Mechanics pull a brake tool's flat steel handle with up to 150 N, often in greasy gloves. The steel needs a soft cover where the hand goes.

- The bar is 19 mm wide and 4.5 mm thick. It ends 209.5 mm from the tool's axis, with end corners of R3.
- A 4.7 mm hole goes through the bar at 168 mm.
- Steel cheeks and rivets occupy the bar up to 86 mm and must stay bare, with some room to spare.
- The hand is centred at about 170 mm.
- The tool's length limit allows 243 mm from the axis.
- The cover may not slide, turn or come off.
- 20,000 covers a year, at low cost.

Soft PVC of about 70 Shore A is cheap, and moulding it over the bar saves an assembly step. The flat bar keeps it from turning, and the plastic that fills the bar's hole at 168 mm keeps it from sliding. The same hole feeds both sides of the mould alike.

The cover runs from 98.5 to 211.5 mm, so a whole hand fits on it and the cheeks stay clear. It closes over the bar's end with 2 mm.

Its section grows from 22 x 7 mm at the mouth to 23 x 7.5 mm at 165 mm. That keeps the wall on the bar's faces and sides between 1.25 and 2 mm, even enough to cool alike. The edges are rounded, more so towards the end.

Melt would push so long a bar off centre. Pins in both mould halves hold it at 128, 162 and 196 mm, and leave holes of 2 mm.

The model, in CadQuery:

```python
"""Grip."""

import cadquery as cq

BAR_W, BAR_T, BAR_START, BAR_END, BAR_NOSE_R, BAR_END_R = 19, 4.5, 37, 209.5, 6, 3
RIVETS_AT = (61.5, 79)
RIVET_HOLE = 4.7
GRIP_START, GRIP_FULL_AT, GRIP_END = 98.5, 165, 211.5
GRIP_MOUTH, GRIP_FULL, GRIP_END_R = (22, 7, 1.8), (23, 7.5, 3.2), 3  # sections: wide, thick, edge radius
ANCHOR_AT = 168  # the grip's melt passes through a hole in the bar and fills both sides alike
PINS_AT, PIN_D = (128, 162, 196), 2  # left by the pins that centre the bar in the mould
SLOT_W, SLOT_END, SLOT_R = 4.5, 52, 0.3


def make_handle_bar():
    slot = cq.Workplane("XY").box(SLOT_END, SLOT_W, 2 * BAR_T, centered=(False, True, True))
    holes = (
        cq.Workplane("XY")
        .pushPoints([(x, 0) for x in (*RIVETS_AT, ANCHOR_AT)])
        .circle(RIVET_HOLE / 2)
        .extrude(BAR_T, both=True)
    )
    return (
        cq.Workplane("XY", origin=(BAR_START, 0, 0))
        .box(BAR_END - BAR_START, BAR_W, BAR_T, centered=(False, True, True))
        .edges("|Z and <X")
        .fillet(BAR_NOSE_R)
        .edges("|Z and >X")
        .fillet(BAR_END_R)
        .cut(slot)
        .edges("|Z")
        .filter(lambda e: abs(e.Center().y) < SLOT_W / 2 + SLOT_R)
        .fillet(SLOT_R)
        .cut(holes)
    )


def section(width, thick, edge_r):
    return cq.Sketch().rect(width, thick).vertices().fillet(edge_r)


mouth = (
    cq.Workplane("YZ", origin=(GRIP_START, 0, 0))
    .placeSketch(
        section(*GRIP_MOUTH),
        section(*GRIP_FULL).moved(cq.Location(cq.Vector(0, 0, GRIP_FULL_AT - GRIP_START))),
    )
    .loft(ruled=True)
)
body = (
    cq.Workplane("YZ", origin=(GRIP_FULL_AT, 0, 0))
    .placeSketch(section(*GRIP_FULL))
    .extrude(GRIP_END - GRIP_FULL_AT)
    .faces(">X")
    .edges()
    .fillet(GRIP_END_R)
)
pins = (
    cq.Workplane("XY")
    .pushPoints([(x, 0) for x in PINS_AT])
    .circle(PIN_D / 2)
    .extrude(GRIP_FULL[1], both=True)
)

result = mouth.union(body).cut(make_handle_bar()).cut(pins)
```
